On a drone's folding leg, a servo drives one cheek of the fork, and the other cheek turns on a 4 × 9 × 4 mm ball bearing. This stub carries that bearing on the side of a printed plastic arm. Measured outward from the arm's side, the wall reaches from -4.25 to 0 mm, and the servo's case closes its inner side at -4.5. The cheek's inner face is at 2 mm, with a 7.4 mm opening and, from there to the cheek's edge, a groove as wide and 2 mm deep, so that the fork slides on sideways; the bearing lies from 4 to 8 mm, its inner ring 5.6 mm outside. A shoulder screw clamps it: shoulder 4 mm in diameter and 5 mm long, thread M3 × 6. A servo stalled against the leg's stop puts about 160 N across the bearing. The leg swings 90°. Eight a year.

The screw is tightened from outside, and nobody can hold the stub from within once the servo is in. So its inner end is a hexagon, 17 mm across flats and 1.5 mm thick, that keys into the wall. The servo's case keeps it from backing out.

I turn it from hexagon bar in 6061-T6, which gives the flats for nothing. A 12 mm body fills the wall and ends 0.3 mm short of the cheek. From there a 5.6 mm nose passes through the cheek's opening and touches only the bearing's inner ring.

A 4.05 mm counterbore, 1.5 mm deep, takes the last millimetre of the screw's shoulder. The shoulder then carries the side load, not the thread. At the counterbore's end, 160 N × 3.5 mm gives about 45 MPa. Printed plastic would be near its limit there; the alloy isn't.

The part in OpenSCAD (millimetres):

```openscad
// Pivot hub. Carries the fork's bearing, which the shoulder screw clamps on its nose

$fn = 96;

LEAD_IN = 0.5;
FORK_W = 46;
PIVOT_Y = -17;
PIVOT_W = 4;
PIVOT_LAND = 5.6;
PIVOT_FLANGE_AF = 17;
PIVOT_FLANGE_T = 1.5;
PIVOT_HUB_D = 12;
PIVOT_GAP = 0.3;
SHOULDER_SEAT_D = 4.05;
SHOULDER_SEAT_L = 1.5;
BEAM_W = 30;
SERVO_PLAY = 0.25;
SERVO_BASE_Y = -10.5;
POCKET_Y = SERVO_BASE_Y - SERVO_PLAY;
PIVOT_WALL = POCKET_Y + BEAM_W / 2;
PIVOT_NOSE = (FORK_W - BEAM_W) / 2 - PIVOT_W;

eps = 0.01;

module flange() {
    translate([0, 0, -PIVOT_WALL])
        cylinder(r = PIVOT_FLANGE_AF / 2 / cos(30), h = PIVOT_FLANGE_T, $fn = 6);
}

module body() {
    r = PIVOT_HUB_D / 2;
    nose = PIVOT_LAND / 2;
    face = -PIVOT_Y - BEAM_W / 2 - PIVOT_GAP;
    edge = LEAD_IN;
    rotate_extrude()
        polygon([
            [0, -PIVOT_WALL],
            [r, -PIVOT_WALL],
            [r, face - edge],
            [r - edge, face],
            [nose, face],
            [nose, PIVOT_NOSE],
            [0, PIVOT_NOSE]
        ]);
}

module screw_hole() {
    translate([0, 0, -PIVOT_WALL - eps])
        cylinder(r = 1.5, h = PIVOT_WALL + PIVOT_NOSE + 2 * eps);
    translate([0, 0, PIVOT_NOSE - SHOULDER_SEAT_L])
        cylinder(d = SHOULDER_SEAT_D, h = SHOULDER_SEAT_L + eps);
}

difference() {
    union() {
        flange();
        body();
    }
    screw_hole();
}
```
